- Takes current from the plus end of one AA cell in a toy's open tray. The child presses the cell in from above.
- Datum: a 2 mm screw in the tray's floor; heights count from the floor, distances toward the tray's end wall.
- The cell's nub, about 5 mm across, must rest 5.9 mm from the screw, with its axis 10.3 mm high. A spring at the far end pushes it this way with 4.5 N and can give 3.5 mm more.
- Two ribs stand behind, 6.25 mm from the screw and centred 2.25 mm either side, upright to 11 mm and sloping away above.
- End wall at 9.6 mm; side walls 8.3 mm either side; wall tops 17.2 mm high.
- On the other side of the screw a 1.3 mm lead is soldered on, under the cell, whose lowest point is 3 mm high.
- Current: 0.5 A running, 3 A in a short.
- Dry indoor use. Quantity: 30,000 a year.

One bent strip can be foot, contact and guide. I stamp it from 0.3 mm brass, which conducts and solders well, and plate it with nickel against tarnish.

The foot lies under the screw. Its narrow tag runs back beneath the cell, with a 1.5 mm eye for the lead. The upright is 9 mm wide and meets the nub. By itself it would bend: 4.5 N × 10.3 mm on a 9 × 0.3 section is about 340 MPa, near the yield of half-hard brass. So it stands just in front of the two ribs, and they take the push.

Above 11.4 mm the strip leans back by 30 degrees for 6.4 mm. A cell pressed down meets this ramp and is pushed up to 3.2 mm onto its spring, so the child needn't pull the spring back first. The tip ends 16.9 mm high, below the tray's walls. Both bends have 0.6 mm inner radii, twice the thickness, so the brass doesn't crack.

The model, in CadQuery:

```python
"""Plus contact. Foot and solder tag on z = 0 under the tray's front screw; its upright meets the cell's nub, and leans back above it as a ramp."""

from math import cos, radians, sin, tan
import cadquery as cq

CLEAR_D = 2.3
POST_Y = 24
CELL_FRONT = -29.9
CONTACT_T, CONTACT_R, CONTACT_CORNER_R = 0.3, 0.6, 1
PLUS_W, PLUS_FACE = 9, -CELL_FRONT - POST_Y  # from its screw to the cell's nub
RAMP_Z, RAMP_L, RAMP_ANGLE = 11.4, 6.4, 30  # pushes the cell back onto its spring as it goes down
TAG_L, TAG_W, TAG_EYE_D, TAG_SHOULDER = 7.5, 3.4, 1.5, 3


def polar(radius, angle, centre=(0, 0)):
    return centre[0] + radius * cos(radians(angle)), centre[1] + radius * sin(radians(angle))


def bend_at(point):
    return cq.selectors.NearestToPointSelector((0, *point))


back = PLUS_FACE + CONTACT_T
knee, knee_back = (PLUS_FACE, RAMP_Z), (back, RAMP_Z - CONTACT_T * tan(radians(RAMP_ANGLE / 2)))
tip = polar(RAMP_L, 90 - RAMP_ANGLE, knee)
section = [
    (-TAG_L, 0),
    (back, 0),
    knee_back,
    polar(CONTACT_T, -RAMP_ANGLE, tip),
    tip,
    knee,
    (PLUS_FACE, CONTACT_T),
    (-TAG_L, CONTACT_T),
]
beside_tag = (
    cq.Workplane("XY", origin=(0, -TAG_SHOULDER - TAG_L, 0))
    .rarray(TAG_W + PLUS_W, 1, 2, 1)
    .box(PLUS_W, TAG_L, 1, centered=(True, False, True))
)
holes = (
    cq.Workplane("XY")
    .circle(CLEAR_D / 2)
    .moveTo(0, TAG_EYE_D - TAG_L)
    .circle(TAG_EYE_D / 2)
    .extrude(CONTACT_T)
)
contact = (
    cq.Workplane("YZ")
    .polyline(section)
    .close()
    .extrude(PLUS_W / 2, both=True)
    .edges(bend_at((PLUS_FACE, CONTACT_T)) + bend_at(knee_back))
    .fillet(CONTACT_R)
    .edges(bend_at((back, 0)) + bend_at(knee))
    .fillet(CONTACT_R + CONTACT_T)
    .cut(beside_tag)
    .faces("<Y or >Z")
    .edges("not |X")
    .fillet(CONTACT_CORNER_R)
    .cut(holes)
)

result = contact
```
